Both legs and the chest of a 2.75 kg walking robot meet in this part. Zero lies midway between the hips on their common pitch axis, x left, y back, z up. The waist bearing, 25 x 32 x 4 mm, stands on the z axis from z = 17.8 to 21.8. Its clamping lid, 40 x 48 mm and 2.4 thick, has six M3 screws at (0, ±20) and (±15, ±13.5). Each hip ends in a block at x = ±13.5 to ±23.5, y = -28 to 25, z = -13 to 13, held by M3 screws along y at x = ±18.5, z = ±7.5; round it a 37.5 mm collar turns, reaching in to x = ±18.4. A servo pod, 26.5 mm wide, rises from below, its servo's case up to z = 13, and bolts on behind y = 27 with a 3 mm flange, whose two upper screws also hold a rear box against it. Over the roof turns the waist base, which carries the chest, with its underside at z = 24. One-legged standing puts 0.9 N m of tilt on a hip block; lifting by the chest hangs 17 N on the bearing. Five a year.

The pod comes from below and the hips from the sides, so the frame becomes an arch. It is a PETG print that lies on its back, with the layers running round the arch from hip to hip.

Its walls are 10 mm thick, as deep as the hip blocks, which plug into windows in them. The tilt of 0.9 N m reaches the frame through screws 15 mm apart in height, two at each level: 0.9 / 0.015 = 60 N, or 30 N a screw. Play of 0.25 mm is left above, below and behind the block, so the front screws pull it against the window's front end. A round relief clears each turning collar by 0.5 mm.

Under the roof a deck 6.8 mm thick seats the bearing. In it and the walls the lid's screws have 5.5 mm of thread. The seat is 3 mm deep, so 1 mm of the ring stands out for the lid to grip. The lid lies in a recess, flush with the roof.

CAD program (CadQuery, mm):

```python
"""Pelvis frame. An arch over the waist yaw servo, with the waist's bearing in its roof; the hip mounts plug into its sides."""

import cadquery as cq

PLAY = 0.25  # a side, where pieces run or slide
LEAD_IN = 0.4
WAIST_BEARING = (25, 32, 4)  # bore, outside, width
PITCH_BEARING = (20, 27, 4)
RING_LAND = 1.1
BLOCK_GAP = 1  # between this frame's side and the leg's turning housing
HIP_RING_X, HIP_COLLAR_D = (-0.5 - PITCH_BEARING[2], -0.5), 37.5  # the hip's bearing, in the turning collar; its x is measured from the inner face of the leg's housing, BLOCK_GAP outside this frame
RETAINER_T = 1.6
PELVIS_HALF, PELVIS_IN, PELVIS_DEPTH, PELVIS_ROOF, PELVIS_BOTTOM = 23.5, 13.5, (-35, 27), (20.8, 23.3), -16.5
MOUNT_DEPTH, MOUNT_HALF, MOUNT_LEDGE = (-28, 25), 13, 1.5  # it fills a window in the frame's wall, and stops on a slanted ledge at each end
COLLAR_ROOM = RETAINER_T + 2 * PLAY - HIP_RING_X[0] - BLOCK_GAP
PELVIS_SCREW_X, PELVIS_SCREW_Z = 18.5, 7.5
SCREW_HOLE_D = 3 + 0.35
WAIST_RING_Z = (17.8, 17.8 + WAIST_BEARING[2])  # the waist's bearing
DECK = ((-PELVIS_IN, PELVIS_IN), (-26, PELVIS_DEPTH[1]), (14, PELVIS_ROOF[0]))  # under the roof; it seats the bearing
DECK_LID = [(9, 24), (20, 15), (20, -15), (9, -24)]  # let into the roof, under the waist base
DECK_SCREWS = [(x, s * y) for x, y in ((-15, 13.5), (0, 20), (15, 13.5)) for s in (1, -1)]
DECK_PILOT_D, DECK_SCREW_LENGTH = 2.4, 8
PELVIS_PAD, PELVIS_PAD_T = [(PELVIS_IN, 0), (22.5, 0), (22.5, -11), (PELVIS_IN, PELVIS_BOTTOM)], 3


def block(x, y, z):
    """A box between the given pairs of x, y and z."""
    size = [b - a for a, b in (x, y, z)]
    return cq.Workplane("XY").box(*size, centered=False).translate((x[0], y[0], z[0]))


def both(half):
    """A whole outline from its half at +x."""
    return [*half, *((-u, v) for u, v in reversed(half))]


roof, top = PELVIS_ROOF

# The arch and its deck
frame = (
    block((-PELVIS_HALF, PELVIS_HALF), PELVIS_DEPTH, (PELVIS_BOTTOM, top))
    .faces(">Z").edges().chamfer(0.8)
    .cut(block((-PELVIS_IN, PELVIS_IN), PELVIS_DEPTH, (PELVIS_BOTTOM, roof)))
    .union(block(*DECK))
)

# The windows for the hip mounts
front, rear = MOUNT_DEPTH[0], MOUNT_DEPTH[1] + PLAY
window = (
    cq.Workplane("XY", origin=(0, 0, -MOUNT_HALF - PLAY))  # the front screws seat the mount
    .polyline([
        (PELVIS_HALF, front),
        (PELVIS_HALF, rear),
        (PELVIS_IN + MOUNT_LEDGE, rear),
        (PELVIS_IN, rear - MOUNT_LEDGE),
        (PELVIS_IN, front + MOUNT_LEDGE),
        (PELVIS_IN + MOUNT_LEDGE, front),
    ])
    .close()
    .extrude(2 * (MOUNT_HALF + PLAY))
)
frame = frame.cut(window).cut(window.mirror("YZ"))

# The pads under the lower front screws
pad = (
    cq.Workplane("XZ", origin=(0, PELVIS_DEPTH[0], 0))
    .polyline(PELVIS_PAD).close()
    .extrude(PELVIS_PAD_T)
)
frame = frame.union(pad).union(pad.mirror("YZ"))

# Where a hip's collar turns in this frame
collar_room = (
    cq.Workplane("YZ", origin=(PELVIS_HALF - COLLAR_ROOM, 0, 0))
    .circle(HIP_COLLAR_D / 2 + 2 * PLAY)
    .extrude(COLLAR_ROOM)
)
frame = frame.cut(collar_room).cut(collar_room.mirror("YZ"))

# The deck lid's opening in the roof
lid = (
    cq.Workplane("XY", origin=(0, 0, roof))
    .polyline(both([(x + PLAY, y + (PLAY if y > 0 else -PLAY)) for x, y in DECK_LID])).close()
    .extrude(top - roof)
)
frame = frame.cut(lid)

# The waist bearing's seat, with a lead-in, and the opening below it
ring_r = WAIST_BEARING[1] / 2
seat = (
    cq.Workplane("XZ")
    .polyline([
        (0, MOUNT_HALF),
        (ring_r - RING_LAND, MOUNT_HALF),
        (ring_r - RING_LAND, WAIST_RING_Z[0]),
        (ring_r, WAIST_RING_Z[0]),
        (ring_r, roof - LEAD_IN),
        (ring_r + LEAD_IN, roof),
        (0, roof),
    ])
    .close()
    .revolve(360, (0, 0, 0), (0, 1, 0))
)
frame = frame.cut(seat)

# Clearance holes for the mounts' screws, through the front and rear walls
screw_holes = (
    cq.Workplane("XZ")
    .rarray(2 * PELVIS_SCREW_X, 2 * PELVIS_SCREW_Z, 2, 2)
    .circle(SCREW_HOLE_D / 2)
    .extrude(40, both=True)
)
frame = frame.cut(screw_holes)

# The holes in which the deck screws cut their threads
pilots = (
    cq.Workplane("XY", origin=(0, 0, roof))
    .pushPoints(DECK_SCREWS)
    .circle(DECK_PILOT_D / 2)
    .extrude(-(DECK_SCREW_LENGTH - (top - roof) + 0.8))
)
frame = frame.cut(pilots)

result = frame
```
